- Upright pin that joins a mine truck's front wheel knuckle to its lower suspension arm; the wheel steers about it.
- Datum: top face of the knuckle's upper lug, distances downward.
- Upper lug: 0 to 60 mm, bore 120 mm.
- Spherical bearing of the arm: bore 120 mm, centred at 140 mm.
- Lower lug: bore 120 mm from about 300 to 420 mm.
- An M20 thread in the upper lug, 85 mm from the pin's axis, is free for securing the pin.
- Side load at the bearing: 0.79 MN standing, double over a rock. Load along the pin goes through another bearing.
- The pin goes in from above and must come out in the field. It may not turn in the lugs.
- Dust and mud.
- 100 a year.

The pin is a beam on two lugs with the load between them. Taking the lugs at mid-thickness, the arms are 110 and 220 mm. With the load spread over the bearing's 85 mm, the bending stress is about 300 MPa standing and 600 MPa over a rock. That asks for 42CrMo4 with a hardened skin, and for a load test before release.

The shank is 119.8 mm, ground, for 0.2 mm of play in the bores. It is 425 mm long, so 5 mm stands out below, and a tapered lead helps it in.

A flange of 220 x 25 mm stops it on the upper lug. One M20 bolt through the flange keeps it from turning and rising. Cut from 220 mm bar, two thirds of the steel would become chips, so the blank is forged and then turned. A 40 mm boss on each end gives material for the centres.

The part in OpenSCAD (millimetres):

```openscad
// Knuckle pin.

$fn = 180;

// ISO 12240-1, GE 120
d = 120;
gap = 160;
lug = 60;

PIN_PLAY = 0.2;
PIN_FLANGE = 50;
PIN_FLANGE_T = 25;
PIN_PROUD = 5;
KEEPER_OUT = 25;
PIN_BOSS_D = 40;
PIN_BOSS_H = 10;
CLEARANCE = 22;  // M20 keeper bolt
FOOT_ARM_T = 200;
eps = 0.1;

// A forging with a centre boss at each end; the keeper bolt passes its flange.
module flanged_pin(far_lug = lug) {
    r = (d - PIN_PLAY) / 2;
    length = lug + gap + far_lug + PIN_PROUD;
    flange = d / 2 + PIN_FLANGE;
    top = PIN_FLANGE_T;
    hub = PIN_BOSS_D / 2;

    shank = [
        [0, -length - PIN_BOSS_H],
        [hub, -length - PIN_BOSS_H],
        [hub, -length],
        [r - 1, -length],
        [r, 3 - length],
        [r, 0]
    ];
    head = [
        [flange, 0],
        [flange, top - 1],
        [flange - 1, top],
        [hub, top],
        [hub, top + PIN_BOSS_H],
        [0, top + PIN_BOSS_H]
    ];

    difference() {
        rotate_extrude()
            polygon(concat(shank, head));
        translate([d / 2 + KEEPER_OUT, 0, -eps])
            cylinder(d = CLEARANCE, h = top + 2 * eps);
    }
}

flanged_pin(FOOT_ARM_T);
```
